Design the shaft of a small DC motor that turns at up to 10,000 rpm in both directions. Distances are rearward from the motor's mounting face. A pinion with a 2 mm H7 bore sits from -9 to -5 mm; two plain bushes with 3 mm H7 bores lie from -3 to 1.6 and from 29.3 to 33.9 mm. A spacer and then the rotor core, both bored 3.1 mm, fill 2.2 to 18.5 mm. The commutator, bored 3 mm, follows to 28.4 mm and is fitted from the rear, as is the core; an encoder hub with a 2.87 mm bore ends at 43 mm. Stall torque is 0.053 N m, with 23 N sideways at the pinion's middle and 6 N along the axis. The rear cover's inside is at 44.7 mm. We need 50,000 a year.

The bushes need a hard, smooth surface and the pinion a tight seat, so I choose 420 stainless: cut from drawn wire, turned, hardened and ground.

- **Nose:** 2.018 mm to h5 gives 0.004 to 0.018 mm of grip in the H7 bore. Bending at its shoulder is 23 N × 2 mm / 0.81 mm³ = 57 MPa, which is low for hardened 420.
- **Journals:** 2.97 mm leaves at least 0.03 mm of running play. The same size passes through the core and commutator and gives the encoder hub 0.1 mm of grip.
- **Core seat:** from 2.4 to 18.5 mm the surface is knurled up to 3.16 mm, so its crests bite in the 3.1 mm bores. It stops at the core's rear face, leaving the commutator's seat smooth.

Lead-ins at the nose, shoulder, knurl and rear end start each piece straight. Overall length is 52 mm.

The part in CadQuery (millimetres):

```python
"""Shaft."""

import cadquery as cq

LEAD_IN = 0.3
BORE, RUNNING_PLAY = 3, 0.03  # the bushes' bores are sized last, in their seats
JOURNAL_D = BORE - RUNNING_PLAY
WIRE_D, KNURL_GRIP = 3.1, 0.06  # core and spacer are bored to the wire's size, and grip on the crests that the knurl raises
NOSE_D, NOSE_LENGTH, NOSE_GRIP = 2, 4, 0.018  # ground to h5, for a press fit in the pinion's H7 bore
SHAFT_FRONT, SHAFT_REAR = -9, 43
KNURL_FRONT, KNURL_REAR = 2.4, 18.5


def shaft_profile():
    """Radius and z along the shaft: the pinion's nose, the front journal, the core's knurl with its lead-ins, and the rear journal."""
    nose_r, journal_r, knurl_r, shoulder = (NOSE_D + NOSE_GRIP) / 2, JOURNAL_D / 2, (WIRE_D + KNURL_GRIP) / 2, SHAFT_FRONT + NOSE_LENGTH
    return [(0, SHAFT_FRONT), (nose_r - LEAD_IN / 2, SHAFT_FRONT), (nose_r, SHAFT_FRONT + LEAD_IN), (nose_r, shoulder),
            (journal_r - LEAD_IN / 2, shoulder), (journal_r, shoulder + LEAD_IN),
            (journal_r, KNURL_FRONT), (knurl_r, KNURL_FRONT + LEAD_IN), (knurl_r, KNURL_REAR - LEAD_IN), (journal_r, KNURL_REAR),
            (journal_r, SHAFT_REAR - LEAD_IN), (journal_r - LEAD_IN / 2, SHAFT_REAR), (0, SHAFT_REAR)]


result = cq.Workplane("XZ").polyline(shaft_profile()).close().revolve(360, (0, 0), (0, 1))
```
